A scissor jack forms the neck of a kinetic sculpture. Its two upper arms must be the same part; the front one also carries the head. Distances run from the saddle pivot along the arm.

- Saddle pivot: bush 11.8 mm in diameter, between saddle walls 33 mm apart. The saddle's roof is 20.5 mm above the pivot.
- Elbow pivot at 160 mm: trunnion 17.8 mm in diameter, inside a lower arm 33 mm wide within.
- At the rear elbow, a 26 mm thrust bearing stands on each side of the trunnion, from 7 to 16 mm off the pivot.
- The two saddle pivots are 32 mm apart. The arms must swing as mirror images, from 80° to 42°.
- The head's bracket straddles the front arm between 58 and 124 mm, placed by two 3 mm pins before welding.
- Loads: 7.5 N·m from the head; 1,440 N along the arm if the drive stalls at 80°.
- Two a year, outdoors.

Two identical arms have to mesh with each other, which settles the shape. The arm is a channel of 2.5 mm S235, laser-cut and bent, 32.4 mm wide, so it nests in the lower arm with 0.3 mm play each side.

Each flange ends in three teeth round the saddle pivot. Their pitch radius is 16 mm, half the pivot distance, and their tips at 18.5 mm clear the saddle's roof by 2 mm. One flange has a tooth where the other has a gap, so a second arm, turned round, meshes with the first.

The web stops 16 mm short of the elbow, which clears the thrust bearing's 13 mm radius. The weakest section is beside the 18 mm elbow hole, with 7 mm of steel left in each flange: 1,440 N / (2 × 7 × 2.5 mm) = 41 MPa. Two 3 mm holes in one flange, at 68 and 112 mm, take the bracket's pins.

CAD program (build123d, mm):

```python
"""Upper arm, drawn upside down: the origin is the saddle pivot, midway between the flanges, and z runs along the arm to the elbow."""

import math
from build123d import *

ARM_L = 160
ARM_ANGLE = 80
STEEL_T, BEND_R, NEST = 2.5, 2, 0.3  # sheet, inside radius, side play between nested channels
PITCH_R, TEETH, ADDENDUM, DEDENDUM, BACKLASH = 16, 10, 2.5, 3, 0.5  # stub teeth of the arms' sectors
LOWER_W = 38
UPPER_W = LOWER_W - 2 * (STEEL_T + NEST)
WEB, FLANGE, EYE_R, WEB_FROM, WEB_SHORT = 16, 13, 13.5, 22, 16  # web and open edge from the pivot line; ends of the web
LIP_FROM = 46
LIP_TO = 138
GRIPPER_AT, CORD_SLOT = 44, 7  # a slot that only the lower arms have; with lip = 0 it is not cut
BUSH_D = 12
TRUNNION_D = 18
CROSS_PIN_D = 3
ADAPTER_PINS = [(4, 68), (4, 112)]
M6_CLEAR = 6.6
LOW = (Align.CENTER, Align.CENTER, Align.MIN)
X, Y, Z = Vector(1, 0, 0), Vector(0, 1, 0), Vector(0, 0, 1)
SIDES = (1, -1)


def place(at, way, x_way=None):
    """A frame at a point, with its z along way."""
    return Plane(at, x_dir=x_way, z_dir=way).location


def polar(r, degrees):
    return r * math.cos(math.radians(degrees)), r * math.sin(math.radians(degrees))


def boss(at, along, d, length, mode=Mode.ADD):
    with Locations(place(at, along)):
        Cylinder(d / 2, length, align=LOW, mode=mode)


def bore(at, along, d, depth):
    boss(at, along, d, depth, Mode.SUBTRACT)


def slot(plane, length, width, depth):
    """Cuts a slot with round ends along the plane's x, down from the plane."""
    with BuildSketch() as sketch:
        SlotOverall(length, width)
    extrude(plane * sketch.face(), amount=-depth, mode=Mode.SUBTRACT)


def block(xs, ys, zs, mode=Mode.ADD, play=0):
    with Locations(tuple(sum(span) / 2 for span in (xs, ys, zs))):
        Box(*(abs(b - a) + 2 * play for a, b in (xs, ys, zs)), mode=mode)


def about(size, middle=0):
    return middle - size / 2, middle + size / 2


def bent(section, plane):
    """The section of a bent sheet, from (corners of its middle line, thickness, inside radii)."""
    corners, thickness, radii = section
    with BuildSketch() as sketch:
        with BuildLine():
            FilletPolyline(*corners, radius=[r + thickness / 2 for r in radii])
        trace(line_width=thickness)
    return plane * sketch.face()


def channel(width, top, bottom, thickness=STEEL_T, r=BEND_R):
    """A U of that outer width, with its back at top and its edges at bottom."""
    x, y = (width - thickness) / 2, top - math.copysign(thickness / 2, top - bottom)
    return [(-x, bottom), (-x, y), (x, y), (x, bottom)], thickness, [r, r]


def sector(first, count):
    """Involute teeth round an arm's root pivot; angles count from the arm's length toward its open side."""
    base, root, tip = PITCH_R * math.cos(math.radians(20)), PITCH_R - DEDENDUM, PITCH_R + ADDENDUM
    involute = lambda r: math.degrees(math.tan(a := math.acos(min(base / r, 1))) - a)
    half = lambda r: (90 / TEETH - math.degrees(BACKLASH / 4 / PITCH_R) + involute(PITCH_R) - involute(r)) * max(base / r, 1)
    with BuildSketch() as sketch:
        Circle(root)
        for k in range(count):
            flanks = [[polar(r, 90 + first + k * 360 / TEETH + side * half(r)) for r in (root - 1, base, PITCH_R + 0.5, tip)] for side in SIDES]
            with BuildLine():
                for flank in flanks:
                    Line(*flank[:2])
                    ThreePointArc(*flank[1:])
                for end in (0, -1):
                    Line(flanks[0][end], flanks[1][end])
            make_face()
    return sketch.face()


def arm_section(width, lip, flange=FLANGE):
    corners, thickness, radii = channel(width, WEB, -flange)
    if not lip:
        return corners, thickness, radii
    x, y = corners[-1][0], STEEL_T / 2 - FLANGE
    return [(-x - lip, y), (-x, y), *corners[1:3], (x, y), (x + lip, y)], thickness, [BEND_R] * 4


width = UPPER_W
lip = 0

edge, end = WEB - STEEL_T - BEND_R, ARM_L - WEB_SHORT
with BuildPart() as arm:
    extrude(bent(arm_section(width, 0), Plane.XY.offset(WEB_FROM)), amount=end - WEB_FROM, dir=Z)
    if lip:
        block(about(width), (-FLANGE, STEEL_T + BEND_R - FLANGE), (LIP_FROM - STEEL_T, LIP_TO + STEEL_T), Mode.SUBTRACT)
        extrude(bent(arm_section(width, lip), Plane.XY.offset(LIP_FROM)), amount=LIP_TO - LIP_FROM, dir=Z)
    for side in SIDES:
        with BuildSketch(Plane.YZ.offset(side * (width - STEEL_T) / 2)):
            add(sector(180 - ARM_ANGLE - (0 if side > 0 else 180 / TEETH), 3))
            Polygon((-FLANGE, 0), (edge, 0), (edge, WEB_FROM), (-FLANGE, WEB_FROM), align=None)
            Polygon((-FLANGE, end), (edge, end), (edge, ARM_L), (-FLANGE, ARM_L), align=None)
            with Locations((0, ARM_L)):
                Circle(EYE_R)
                Circle(TRUNNION_D / 2, mode=Mode.SUBTRACT)
            Circle(BUSH_D / 2, mode=Mode.SUBTRACT)
            with Locations((edge, 0)):
                Rectangle(WEB, 3 * ARM_L, align=(Align.MIN, Align.CENTER), mode=Mode.SUBTRACT)
        extrude(amount=STEEL_T / 2, both=True)
    if lip:
        slot(Plane((0, WEB, GRIPPER_AT - CORD_SLOT / 2), x_dir=Z, z_dir=Y), CORD_SLOT + M6_CLEAR, M6_CLEAR, STEEL_T)
    else:
        for y, z in ADAPTER_PINS:
            bore((width / 2, y, z), -X, CROSS_PIN_D, STEEL_T)

result = arm.part
```
